The driven leg of a measuring bridge is an aluminium box tube that stands on a cast foot. Design the piece that joins them. Datum: top of the foot, x across, y along the travel.

- Tube: x ±130, y −180 to 150. Behind it, two 10 mm gussets at x ±105 run back to y 320.
- Foot: M12 threads at x ±50 on ribs at y −225, 190 and 300; 8 mm dowels at x 0, y −225 and 300.
- Foot's top face: y −255 to 330.
- Room for the piece: x ±145, as leads and hoses rise just beyond; height 30 mm.
- Worst load: 5 kN·m about x, when the bridge runs onto its stops.
- The leg must come off and go back in the same place. 30 a year.

Tube and gussets are aluminium, so I weld them to a 6061-T6 plate, 280 x 575 x 20 mm. It reaches 10 mm past the tube on each side for the weld and stays 5 mm inside the foot's top at both ends.

All six screws stand outside the tube, where a key can reach them. The rear four lie between the gussets. The front pair is the hard case: 5,000 / 0.55 m = 9.1 kN, acting 45 mm in front of the tube's wall. That bends the plate with 9,100 x 45 / (280 x 20² / 6) = 22 MPa, low enough for welded aluminium.

Two reamed 8 mm holes, 525 mm apart, bring the leg back to its place. A 20 mm hole in the middle vents the tube. The plate is milled before welding, with its screw holes and vent. The two dowel holes are drilled and reamed only after welding, through a jig with the foot's pitch: the welds can shrink the plate by a few tenths of a millimetre, and holes reamed earlier would then miss the dowels.

The part in CadQuery (millimetres):

```python
"""Leg sole. The top of the foot, on which it lies, is at z = 160."""

import cadquery as cq

FOOT_CROWN_Y = (-255, 330)
FOOT_RIB_Y = (-225, 190, 300)
FOOT_TOP = 160
LEG_W = 260
FLANGE_T = 20


def both(half):
    return (-half, half)


CLEARANCE = {3: 3.4, 4: 4.5, 5: 5.5, 6: 6.6, 8: 9, 10: 11, 12: 13.5}
DOWEL = (8, 30)

LEG_SCREWS = [(x, y) for x in both(50) for y in FOOT_RIB_Y]
LEG_DOWELS = [(0, y) for y in FOOT_RIB_Y[::2]]

# Milled before welding, all but the dowel holes; the leg is then shimmed upright with foils, which are left out
result = (
    cq.Workplane("XY")
    .box(LEG_W + 20, FOOT_CROWN_Y[1] - FOOT_CROWN_Y[0] - 10, FLANGE_T, centered=(True, False, False))
    .translate((0, FOOT_CROWN_Y[0] + 5, FOOT_TOP))
    .faces(">Z")
    .workplane(origin=(0, 0, 0))
    .pushPoints(LEG_SCREWS)
    .hole(CLEARANCE[12])
    .pushPoints(LEG_DOWELS)
    .hole(DOWEL[0])
    .pushPoints([(0, 0)])
    .hole(20)  # vents the tube
)
```
